Hold two stair-edge sensors at the front of a floor robot so that they see a drop before the front wheel reaches it.

- Base: a flat frame whose top is 54 mm above the floor. Two M3 screws come up through it, 22 mm each side of the middle.
- The same screws also hold an obstacle sensor, 60 mm wide, 12 mm deep and 18 mm high, centred over them. Its forward view must stay free.
- The stair sensors are M8 barrels, 26 mm long, each with a collar and a nut, with a range of 30 to 400 mm.
- Their beams must meet the floor 130 to 160 mm ahead of the screws.
- They leave through a window 70 mm wide and 39 mm high, centred 76 mm above the floor and 18 mm ahead of the screws.
- Damp air, light vibration; 2,000 a year.

Both sensors can share one pair of screws if the bracket's foot lies under the obstacle sensor and its back rises behind it. That is one strip of 2 mm 5052 aluminium, 60 mm wide, laser-cut and bent twice.

The foot has two 3.4 mm holes. The back stands 3 mm behind the obstacle sensor and rises to 76 mm above the floor, just over that sensor's top. There it leans forward by 30°, so barrels square to it look 30° downward.

Their 8.3 mm holes lie 20 mm each side of the middle and 87 mm above the floor. The beam runs 87 / tan 30° = 151 mm forward and lands about 147 mm ahead of the screws. It crosses the window at 74 mm, near its centre, and is about 170 mm long, well inside the range.

CAD program (build123d, mm):

```python
"""Cliff bracket, where it stands in the robot: z = 0 is the floor, the front is toward -y, and the two screws stand at y = -228."""

from functools import cache
from build123d import *

DRAFT = 1  # degrees, on moulded walls
SHEET = 3
FRAME_Z = 51
CLIFF_X, CLIFF_DIP, CLIFF_KNEE, CLIFF_RISE, CLIFF_T = 20, 30, (-217, 76), 13, 2
LOW_SENSOR_Y, LOW_SENSOR_SIZE = -228, (60, 12, 18)
LOW_SENSOR_SCREWS = [(22, LOW_SENSOR_Y), (-22, LOW_SENSOR_Y)]
CLEAR = {3: 3.4, 4: 4.5, 5: 5.5, 6: 6.6}


def polygon(points, radii=0):
    """A sketch through the points, with a radius for each corner or one for all."""
    radii = radii if isinstance(radii, (list, tuple)) else [radii] * len(points)
    with BuildSketch(mode=Mode.PRIVATE) as sketch:
        Polygon(*(points if area(points) > 0 else points[::-1]), align=None)
        for point, radius in zip(points, radii):
            if radius > 0:
                fillet(sketch.vertices().sort_by_distance((*point, 0))[0], radius)
    return sketch.sketch


def area(points):
    return sum(a[0] * b[1] - b[0] * a[1] for a, b in zip(points, [*points[1:], points[0]])) / 2


def beside(points, distance, closed=False):
    """The polyline that runs at that distance to the left of the points."""
    points = [Vector(*p) for p in points]
    ways = [(b - a).normalized() for a, b in zip(points, points[1:] + points[:closed])]
    normals = [Vector(-w.Y, w.X) for w in ways]
    pairs = zip([normals[-1], *normals], normals) if closed else zip([normals[0], *normals], [*normals, normals[-1]])
    return [tuple(p + (m + n) * (distance / (1 + m.dot(n))))[:2] for p, (m, n) in zip(points, pairs)]


def top_view(z):
    """Sketch in x and y; extrudes up."""
    return Plane.XY.offset(z)


def side_view(x):
    """Sketch in y and z; extrudes toward +x."""
    return Plane.YZ.offset(x)


def drafted(sketch, plane, length, degrees=DRAFT):
    """The sketch extruded from the plane, narrowing as it goes (widening if degrees is negative)."""
    with BuildPart(mode=Mode.PRIVATE) as solid:
        extrude(plane * sketch, length, dir=plane.z_dir)
        if degrees:
            sides = [f for f in solid.faces() if abs(f.normal_at().dot(plane.z_dir)) < 0.5]
            draft(sides, plane if length > 0 else Plane(plane.origin, z_dir=-plane.z_dir), degrees)
    return solid.part


def prism(sketch, plane, length):
    return drafted(sketch, plane, length, 0)


def strip(points, thickness):
    """Section of bent sheet, which lies to the left of the points; the inner radius is one thickness."""
    turns = [0, *(area(points[k - 1 : k + 2]) for k in range(1, len(points) - 1)), 0]
    radii = lambda side: [thickness * (1 + (side * t > 0)) * bool(t) for t in turns]
    return polygon([*points, *beside(points, thickness)[::-1]], radii(1) + radii(-1)[::-1])


def holes(plane, points, d, reach=4):
    """Cuts through holes, reach to each side of the plane."""
    with Locations(*(plane.location * Pos(*p) for p in points)):
        Cylinder(d / 2, 2 * reach, mode=Mode.SUBTRACT)


CLIFF_BACK = Plane(Pos(0, *CLIFF_KNEE) * Rot(90 + CLIFF_DIP, 0, 0) * Pos(0, CLIFF_RISE))  # of the bracket's leaning top; it faces the floor ahead
FRONT_CLIFFS = [(CLIFF_X, 0), (-CLIFF_X, 0)]


@cache
def make_cliff_bracket():
    (y, _), foot, half = CLIFF_KNEE, FRAME_Z + SHEET, LOW_SENSOR_SIZE[0] / 2
    _, *top = CLIFF_BACK.from_local_coords((0, 9))
    with BuildPart() as bracket:
        add(prism(strip([(LOW_SENSOR_Y - 6, foot), (y, foot), CLIFF_KNEE, tuple(top)], CLIFF_T), side_view(-half), 2 * half))
        holes(top_view(foot), LOW_SENSOR_SCREWS, CLEAR[3])
        holes(CLIFF_BACK, FRONT_CLIFFS, 8.3)
    return bracket.part


result = make_cliff_bracket()
```
